This piece is the floor and foot of a small children's tic-tac-toe board sold in shops that take no plastic toys. It lies on a table and carries a lattice that forms nine cells.

Requirements, measured from the centre of its top face:
- The lattice is 127.5 mm square with 9 mm corner radii. It is fixed flat on the top face, and its contact area is about 5,480 mm².
- The lattice may land up to 0.3 mm off centre. This must not show.
- Loose playing pieces, 4 mm thick, lie on the same face inside the cells, so it must be flat and clean there.
- It takes 100 N from a leaning hand and a 90 N pull on the lattice.
- Room: 160 mm square and 6 mm thick. Mass: up to 50 g.
- Children handle every edge. The outer edge is in full view.
- 20,000 a year, at low cost.

The piece is a flat plate on a table, so it needs flatness and a good face more than strength. I use 3 mm birch plywood: its crossed plies resist cupping, and the sheet face serves as the cell floor with no further work. It stays bare, so glue can hold on the full contact area. The pull averages 90 / 5,480 = 0.016 N/mm² there.

At 140 mm square it shows a 6.25 mm ledge round the lattice. An offset of 0.3 mm disappears in that, while flush edges would reveal it. Going to 160 mm would bring the plate to about 52 g at 0.68 g/cm³, over the limit; at 140 mm it is about 40 g.

The corners repeat the lattice's 9 mm radius. The outline is routed, which keeps the visible edge pale, and the top edge gets a 0.3 mm chamfer. Tumbling eases the lower edge.

The part in FreeCAD (millimetres):

```python
"""Base. The origin is the centre of the underside; the top face, the brief's datum, is at Z = 3."""

import FreeCAD as App
import Part
from FreeCAD import Vector

BASE_SIZE = 140
BASE_THICKNESS = 3
CORNER_RADIUS = 9
EDGE_BREAK = 0.3  # on the base's top edge

base = Part.makeBox(
    BASE_SIZE, BASE_SIZE, BASE_THICKNESS, Vector(-BASE_SIZE / 2, -BASE_SIZE / 2, 0)
)

upright_edges = [e for e in base.Edges if e.BoundBox.ZLength > BASE_THICKNESS / 2]
base = base.makeFillet(CORNER_RADIUS, upright_edges)

top_edges = [e for e in base.Edges if e.BoundBox.ZMin > BASE_THICKNESS / 2]
result = base.makeChamfer(EDGE_BREAK, top_edges)

Part.show(result)
```
